This is the shell of a driven conveyor roller. Its axis lies at 678 mm above the floor and the housings it carries must run at 703.

An end piece closes it at each end, one with the chain sprockets and one plain. Their shoulders stand 543 mm apart, and their spigots will be turned to suit your bore. The sprocket end will be welded on. The bearings inside them are 569 apart between centres.

A held-down housing puts up to 1 kN on one roller, anywhere along it. The bottoms are flat steel or plastic, and they sometimes slide on the roller when a housing is stopped. Rollers run at 93 rpm in dry indoor air. We need 180 a year.

The two heights give a radius of 25, so the tube is 50 mm outside. What remains is the wall.

With 1 kN at mid-span, the moment is 1,000 × 569 / 4 = 142 N m. A 1.5 mm wall has a section modulus of 2,690 mm³, so the stress is 53 MPa and the sag about 0.3 mm. That is ample, and the shell weighs just under 1 kg.

I choose precision steel tube in S235. It welds to the sprocket end, and it is round and even enough at 93 rpm to need no turning outside. The only work is two square saw cuts, 543 apart, since the shoulders bear on the ends. There are no holes or grooves to catch a sliding housing.

Zinc plating follows the welding, so the seam is covered too.

The model, in CadQuery:

```python
"""Roller tube."""

import cadquery as cq

ROLLER_D, ROLLER_WALL, ROLLER_TUBE_L = 50, 1.5, 543

result = (
    cq.Workplane("XY")
    .circle(ROLLER_D / 2)
    .circle(ROLLER_D / 2 - ROLLER_WALL)
    .extrude(ROLLER_TUBE_L)
)
```
